We need the front left arm of a folding quadcopter. It carries a geared rotor and swings by hand. Datum: pivot axis, x along the arm, z up from its underside.

The pivot is a 6 mm post in a fork with a 6 mm gap, counted from a 9 mm shoulder round the post and two pads, on which the root rests. Elsewhere the fork's floor lies at z -2.4, so that the leads pass under the root. A 90° sprung nose presses on the root's top at radius 7, at 85° from x when folded and 193° when open; it must click in at both. The fork's stops stand at (10.7, 6.2) when folded, and across x = -6.85, at y -8.3 to -9.6, when open.

The rotor axis is at x 42.5. Its 2 mm shaft runs in two 2 x 5 x 2.5 bearings, outer faces at z -3 and 6.5. A 22.9 mm gear turns at z 9.5 to 12. The motor, 8.5 x 20 with its front face at z 6.6, stands 13.05 mm inboard; its 4.4 mm pinion meshes with the gear. Four leads run to the pivot. A 10 x 6.4 x 1 mm lamp board stands across the arm at x 47.5, behind a 10 x 5.6 mm lens in the outer end. A cover screws on from below with three 1.7 x 5 mm thread-forming screws. Their heads seat at z -0.7, and its cups meet the arm's bosses at z 0.5. Its hollow leg houses the motor and steadies the lower end.

Thrust peaks at 0.6 N, rotor torque at 7 N mm. Build rate: 150,000 yearly.

The mesh decides this part. With module 0.3 teeth, the motor and shaft axes must stay 13.05 mm apart, so I put the motor's socket and both bearing seats in one ABS moulding. Crush ribs, which overlap the bought parts by 0.1 mm, take up their tolerance.

Everything opens up or down, so the tool needs no slides. The beam is a channel with 1.2 mm walls, open below for the leads. A deck from z 6.6 to 7.8 divides the pod: gear well above, motor and lamp room below. A 4.8 mm hole passes the pinion, and two 4.2 mm vents let the rotor's wash down to the motor.

The root is round, of 8.8 mm radius and 5.8 mm high, which leaves 0.2 mm in the fork. Two V notches, 1 mm deep, catch the nose. A square lug behind the pivot meets the open stop, and the beam's flank meets the folded one. Three bosses take the cover's screws.

The channel ends at x 26.5, and from there to the pod the arm is solid on both sides of the motor's socket. Carried on, the channel would narrow to a slot 0.15 to 0.3 mm wide and about 4 mm deep on each side, and a core's steel so thin would break. Where it ends, each side is still over 0.8 mm wide. The price is a wall 2.5 to 3 mm thick beside the motor, against 1.2 mm along the beam, so the flanks may show slight sink marks there.

The part in FreeCAD (millimetres):

```python
"""Arm A."""

import math
import FreeCAD as App
import Part
from FreeCAD import Vector

WALL = 1.2
DRAFT = 1.0                      # beam, root's outside, cleat, screw bosses, seats
RIB_DRAFT = 0.6                  # pod, tower, guides, pivot bore
SCREW_LENGTH = 5
PILOT_D = 1.3
BOSS_D = 3.7
CRUSH = 0.1                      # by which a seat's ribs stand into what they grip
POST_D = 6
POST_SHOULDER_D = 9
DETENT_ANGLE = 8
NOTCH_R, NOTCH_LENGTH, NOTCH_DEPTH = 7, 2.2, 1         # square V in the top of the arm's root
FOLDED, OPENED = 77, 185
ARM_LENGTH, ARM_TOP, ARM_CHAMFER, ROOT_R = 42.5, 5.8, 1.3, 8.8
ROOT_WALL = 2
LUG = (-6.7, -9.7)               # corner of the open stop
FLANK_ROOT, FLANK_POD = 5.8, 6.9
CHANNEL_END = 26.5               # beyond it, the room beside the motor's socket is too narrow for the core's steel
POD_R, POD_TOP, LOBE_R = 13.9, 12, 5.8
DECK_BOTTOM, DECK_TOP = 6.6, 7.8
MODULE = 0.3
GEAR_TEETH = 75
PINION_TEETH = 12
MOTOR_X = ARM_LENGTH - MODULE * (GEAR_TEETH + PINION_TEETH) / 2
MOTOR_D = 8.5
BEARING_D = 5
BEARING_W = 2.5
TOWER_D, TOWER_BOTTOM, TOWER_RIBS, BEARING_TOP = 7.8, -3, 3.6, 6.5
COVER_SCREWS = [(17, -1.5), (ARM_LENGTH, 9.2), (ARM_LENGTH, -9.2)]
COVER_SEAT = -0.7
CUP_TOP = 0.5
POD_WINDOW = (10, 5.6)
DECK_VENT = (37.8, 7.6)
DECK_VENT_D = 4.2
CLEAT_AT, CLEAT_W, CLEAT_Z = (17.6, 2.8), 1.8, (1, 3.6)                      # tapered slot that grips the leads
GUIDE_X, GUIDE_GAP, GUIDE_BOTTOM = (8.5, 10.4), 2.1, -2                      # two fingers that aim the leads at the pivot
LAMP_X = 47.5
LAMP_BOARD = (10, 6.4, 1)

ORIGIN, Z_AXIS = Vector(0, 0, 0), Vector(0, 0, 1)


def tan(degrees):
    return math.tan(math.radians(degrees))


def polygon(points):
    """A closed wire through 3D points."""
    return Part.makePolygon([Vector(*p) for p in points + points[:1]])


def outline(points, z=0):
    return polygon([(x, y, z) for x, y in points])


def corners(x0, x1, y0, y1):
    return [(x0, y0), (x1, y0), (x1, y1), (x0, y1)]


def shrunk(points, by):
    """A polygon with every side moved inward."""
    turn = math.copysign(1, sum(a[0] * b[1] - a[1] * b[0] for a, b in zip(points, points[1:] + points[:1])))
    moved = []
    for k, p in enumerate(points):
        a = Vector(*p, 0) - Vector(*points[k - 1], 0)
        b = Vector(*points[(k + 1) % len(points)], 0) - Vector(*p, 0)
        a.normalize()
        b.normalize()
        mitre = (a + b) * (by * turn / (1 + a.dot(b)))
        moved.append((p[0] - mitre.y, p[1] + mitre.x))
    return moved


def rib(points, root, tip, draft=RIB_DRAFT):
    """A polygon drawn at its root, drafted toward its tip."""
    far = shrunk(points, abs(tip - root) * tan(draft))
    return Part.makeLoft([outline(points, root), outline(far, tip)], True, True)


def boss(at, root, tip, d, draft=RIB_DRAFT):
    """A round boss, or the pin of a hole, with diameter d at its tip."""
    base, direction, height = Vector(*at, root), Vector(0, 0, tip - root), abs(tip - root)
    if draft:
        return Part.makeCone(d / 2 + height * tan(draft), d / 2, height, base, direction)
    return Part.makeCylinder(d / 2, height, base, direction)


def pin(at, z0, z1, d):
    return boss(at, z0, z1, d, 0)


def lead_in(at, mouth, inward, d, size=0.3):
    """The chamfer at a bore's mouth."""
    return boss(at, mouth - inward * 0.1, mouth + inward * size, d, 45)


def ribbed_seat(at, mouth, floor, d, ribs=6):
    """The pin of a seat that grips a part of diameter d between sharp crush ribs, with their lead-in."""
    crest, lean = d / 2 - CRUSH, abs(floor - mouth) / 2 * tan(DRAFT)
    ridge = Part.makeLoft([outline([(r, 0), (r + 0.6, -0.42), (r + 0.6, 0.42)], z)
                           for r, z in ((crest + lean, mouth), (crest - lean, floor))], True, True)
    seat = boss(at, mouth, floor, d + 0.1, DRAFT).cut(
        [ridge.rotated(ORIGIN, Z_AXIS, 360 * (k + 0.5) / ribs).translated(Vector(*at, 0)) for k in range(ribs)])
    return seat.fuse(lead_in(at, mouth, math.copysign(1, floor - mouth), d - 2 * CRUSH - 0.1, 0.5))


def handed(points, hand):
    return [(x, hand * y) for x, y in points]


def cleat(at, y0, y1, root, tip, floor):
    """A wall from y0 to y1 with a tapered slot, open at its tip, into which the four leads are wedged."""
    x, y = at
    return rib(corners(x - 0.65, x + 0.65, y0, y1), root, tip, DRAFT).cut(
        rib(corners(x - 2, x + 2, y - CLEAT_W / 2, y + CLEAT_W / 2), tip, floor, 4))


def arm_plan(inset=0.0):
    end = MOTOR_X + 2
    outer, inner = (FLANK_POD + LUG[1]) / (MOTOR_X - LUG[0]), (FLANK_POD - FLANK_ROOT) / MOTOR_X
    return shrunk([LUG, (end, -FLANK_POD - 2 * outer), (end, FLANK_POD + 2 * inner), (0, FLANK_ROOT), (LUG[0], 0)], inset)


def arm_beam(inset):
    """The channel between root and pod, with the chamfer of its outer edge; with an inset, the room in it."""
    beam = rib(arm_plan(inset), 0, ARM_TOP - inset, DRAFT)
    flank = math.degrees(math.atan2(-FLANK_POD - LUG[1], MOTOR_X - LUG[0]))
    knee = ARM_TOP - ARM_CHAMFER - 1.3 * inset
    wedge = Part.Face(polygon([(-5, -1, knee - 1), (-5, 4, knee + 4), (-5, -1, knee + 4)])).extrude(Vector(55, 0, 0))
    return beam.cut(wedge.rotated(ORIGIN, Z_AXIS, flank).translated(Vector(*LUG, 0)))


def vee(tip, top, length):
    """A radial ridge or notch with flanks at 45 degrees, on the detent's circle."""
    x, half = NOTCH_R - length / 2, top - tip
    return Part.Face(polygon([(x, 0, tip), (x, half, top), (x, -half, top)]))


def detent_notches():
    """One for the folded arm, one for the open arm."""
    notch = vee(ARM_TOP - NOTCH_DEPTH, ARM_TOP + 0.2, NOTCH_LENGTH).extrude(Vector(NOTCH_LENGTH, 0, 0))
    return [notch.rotated(ORIGIN, Z_AXIS, DETENT_ANGLE + angle) for angle in (FOLDED, OPENED)]


def pod_window():
    return rib(corners(ARM_LENGTH + 10.5, ARM_LENGTH + 16, -POD_WINDOW[0] / 2, POD_WINDOW[0] / 2), 0, POD_WINDOW[1], 3)


def cone(at, z0, z1, r, draft=RIB_DRAFT):
    """A drafted round with radius r at z0."""
    return boss(at, z0, z1, 2 * (r - abs(z1 - z0) * tan(draft)), draft)


def drum(at, r):
    """The pod or its lobe, with the rim's edge broken."""
    top = r - POD_TOP * tan(RIB_DRAFT)
    side = Part.makeCone(r, top, POD_TOP - 0.3, Vector(*at, 0))
    return side.fuse(Part.makeCone(top, top - 0.3, 0.3, Vector(*at, POD_TOP - 0.3)))


root, rotor, motor = (0, 0), (ARM_LENGTH, 0), (MOTOR_X, 0)
arm = arm_beam(0).multiFuse([cone(root, 0, ARM_TOP, ROOT_R, DRAFT), drum(rotor, POD_R), drum(motor, LOBE_R)]).removeSplitter()

# hollow from below: channel, root and pod; the gear's well from above
keep = [cone(root, ARM_TOP, -1, ROOT_R - 0.3), cone(motor, DECK_TOP, -1, LOBE_R - 0.3), pin(rotor, -1, DECK_TOP, 2 * POD_R - 0.6),
        rib(corners(CHANNEL_END, MOTOR_X + 2, -8, 8), ARM_TOP, -1, DRAFT)]
arm = arm.cut([arm_beam(WALL).cut(keep),
               cone(root, 0, ARM_TOP - ROOT_WALL, ROOT_R - ROOT_WALL).cut(cone(root, ARM_TOP, -1, POST_SHOULDER_D / 2)),
               cone(rotor, 0, DECK_BOTTOM, POD_R - WALL).cut(keep[1]),
               cone(rotor, POD_TOP, DECK_TOP, POD_R - 1.4), cone(motor, POD_TOP, DECK_TOP, LOBE_R - 1.4)])

# bearing tower, screw bosses, the two guides of the lamp board
width, _, thick = LAMP_BOARD
guide = rib(corners(LAMP_X - 1.2, LAMP_X + thick + 1.2, width / 2 - 0.7, width / 2 + 1.2), DECK_BOTTOM + 0.5, 0.3)
arm = arm.multiFuse([boss(rotor, DECK_BOTTOM + 0.5, TOWER_BOTTOM, TOWER_D), guide, guide.mirror(ORIGIN, Vector(0, 1, 0)),
                     boss(COVER_SCREWS[0], ARM_TOP - 0.5, CUP_TOP, BOSS_D, DRAFT),
                     *[boss(at, DECK_BOTTOM + 0.5, CUP_TOP, BOSS_D, DRAFT) for at in COVER_SCREWS[1:]]]).removeSplitter()

# ribs from the tower to the pod's wall and to the motor's socket; the leads' cleat and their guide at the root
arm = arm.multiFuse([rib(corners(ARM_LENGTH - 0.55, ARM_LENGTH + 0.55, 0.8 - POD_R, POD_R - 0.8), DECK_BOTTOM + 0.5, TOWER_RIBS, DRAFT),
                     rib(corners(MOTOR_X, ARM_LENGTH, -0.6, 0.6), DECK_BOTTOM + 0.5, 0.5, DRAFT),
                     cleat(CLEAT_AT, COVER_SCREWS[0][1], FLANK_ROOT - 0.2, ARM_TOP - 0.5, *CLEAT_Z),
                     *[rib(handed(corners(x, GUIDE_X[1], GUIDE_GAP / 2 - 0.05, GUIDE_GAP / 2 + 1.05), side), ARM_TOP - 0.5, bottom)
                       for side in (1, -1) for x, bottom in ((GUIDE_X[0], GUIDE_BOTTOM), (ROOT_R - 1.2, 0))]]).removeSplitter()
arm = arm.cut([rib(corners(LAMP_X - 0.13, LAMP_X + thick + 0.13, -width / 2 - 0.2, width / 2 + 0.2), 0, DECK_BOTTOM),
               *[pin(at, 0, COVER_SEAT + SCREW_LENGTH + 0.55, PILOT_D) for at in COVER_SCREWS],
               pod_window(), *detent_notches()])

# pivot bore
arm = arm.cut([cone(root, 0, ARM_TOP, POST_D / 2 + 0.15), lead_in(root, 0, 1, POST_D + 0.28)])

# socket of the 8520 motor, slit for its leads, and the hole that the pinion passes
arm = arm.cut([ribbed_seat(motor, 0, DECK_BOTTOM, MOTOR_D, 4), pin(motor, DECK_BOTTOM, DECK_TOP, 4.8),
               rib(corners(MOTOR_X - LOBE_R - 1, MOTOR_X, -2, 2), 0, ARM_TOP - WALL)])

# seats of two MR52 bearings, which the shaft's head and the gear shut in
arm = arm.cut([boss(rotor, TOWER_BOTTOM, DECK_TOP, BEARING_D - 1.1, DRAFT), boss(rotor, DECK_TOP, BEARING_TOP, BEARING_D + 1, DRAFT),
               ribbed_seat(rotor, BEARING_TOP, BEARING_TOP - BEARING_W, BEARING_D),
               ribbed_seat(rotor, TOWER_BOTTOM, TOWER_BOTTOM + BEARING_W, BEARING_D)])

# the rotor's wash goes down through the deck, past the motor and out of the leg
arm = arm.cut([pin((DECK_VENT[0], side * DECK_VENT[1]), DECK_BOTTOM - 0.1, DECK_TOP, DECK_VENT_D) for side in (1, -1)])

result = arm.removeSplitter()
Part.show(result)
```
